Users of a weight stack want a finer step than one full plate, so a small weight of about 2 kg slides by hand down the stack's guide rods and rests on the top plate. The rods are 19.8 in diameter and 75 to each side of the cable's axis, and flanged plastic bushes of 23 outside diameter, 16.5 long, run on them. The cable's fittings, 21 across their corners, pass through the middle. When parked, a sprung latch 35 right of the axis reaches through to a plate 2 behind the weight; its body is M16 x 1.5 and 40 long. A second such weight parks above and, once lowered, rests on this one, guided mostly on the left rod. The user pushes at the latch, off centre. 300 a year.

A plain bar 32 high would have a short guide on both rods, and a hand that pushes off centre could tilt it until it binds. I make the weight an L instead. Its main bar is 200 x 32, and a leg 50 wide rises another 33 on the right rod. This gives 65 mm of guide there, with a bush at each end. The left side stays low, which leaves room for the upper weight's leg, so the two nest.

The thickness of 40 suits the latch's body and brings the steel to 2.0 kg, or 2.1 with latch and bushes.

The outline is flame-cut from S235 plate, which suits this thickness, with corners of 3 mm radius. The holes along the rods are then drilled: 23 mm for the bushes, and 24 mm in the middle, which clears the cable's fittings. The latch's hole, tapped M16 x 1.5, runs front to back through the main bar, at mid-height. Fits are masked when the part is coated.

The part in CadQuery (millimetres):

```python
"""Lower increment."""

import cadquery as cq

BUSH = (20, 23, 16.5, 30)
ROD_GAP = 150
STEM_CLEAR = 24
INCREMENT = (200, 32, 40)
INCREMENT_LEG = (50, 33)
LATCH_U = (35, 23)
RODS = (-ROD_GAP / 2, ROD_GAP / 2)


def holes(d, plane, places):
    return (
        cq.Workplane(plane)
        .pushPoints(places)
        .circle(d / 2)
        .extrude(length, both=True)
    )


latch = LATCH_U[0]

length, high, t = INCREMENT
leg_width, leg_high = INCREMENT_LEG

weight = (
    cq.Workplane("XY")
    .rect(length, high)
    .extrude(t / 2, both=True)
    .union(
        cq.Workplane("XY")
        .center(RODS[1], (high + leg_high) / 2)
        .rect(leg_width, leg_high)
        .extrude(t / 2, both=True)
    )
    .edges("|Z")
    .fillet(3)
    .cut(holes(BUSH[1], "XZ", [(u, 0) for u in RODS]))
    .cut(holes(STEM_CLEAR, "XZ", [(0, 0)]))
    .cut(holes(16, "XY", [(latch, 0)]))
)

result = weight
```
